- Where it goes: over a window in each side wall of a robot's cast turret. Fitters reach in there, and one motor's two cables come out.
- Window: 90 x 90 mm, in a flat painted wall.
- Fixing points: four tapped M6 holes on a 110 mm square about the window's centre.
- Cables: 16 and 8 mm in diameter, through the middle. The larger one's plug is 46 mm across and has to pass with the part in place.
- Load: only the cables' own weight and a hand leaning on it.
- Sealing: none needed, as the turret is open at the rear. Dust and splashes should mostly stay out.
- 600 a year.

With no pressure to hold and no seal to squeeze, a flat sheet does the job. I make it 130 mm square, so it overlaps the window by 20 mm all round and leaves 10 mm from each screw's centre to the edge.

The plug decides the opening. A 50 mm hole passes its 46 mm with 2 mm to spare all round, and a rubber grommet then keeps the cut edge off the cables. One round hole in the centre also lets the same piece serve either side of the turret, any way up.

3 mm of S235 stays flat under a leaning hand between screws 110 mm apart. The outline with R10 corners, the cable hole and four 6.6 mm screw holes are laser-cut in one go, so no bending or tapping is left.

The part in CadQuery (millimetres):

```python
"""Hatch."""

import cadquery as cq


def corners(x, y):
    return [(x, y), (-x, y), (-x, -y), (x, -y)]


HATCH = (130, 130)
HATCH_T = 3
HATCH_SCREWS = corners(55, 55)
GROMMET = 50
M6_CLEAR = 6.6

result = (
    cq.Workplane("XY")
    .rect(*HATCH)
    .extrude(HATCH_T)
    .edges("|Z")
    .fillet(10)
    .cut(cq.Workplane("XY").circle(GROMMET / 2).extrude(HATCH_T))
    .cut(cq.Workplane("XY").pushPoints(HATCH_SCREWS).circle(M6_CLEAR / 2).extrude(HATCH_T))
)
```
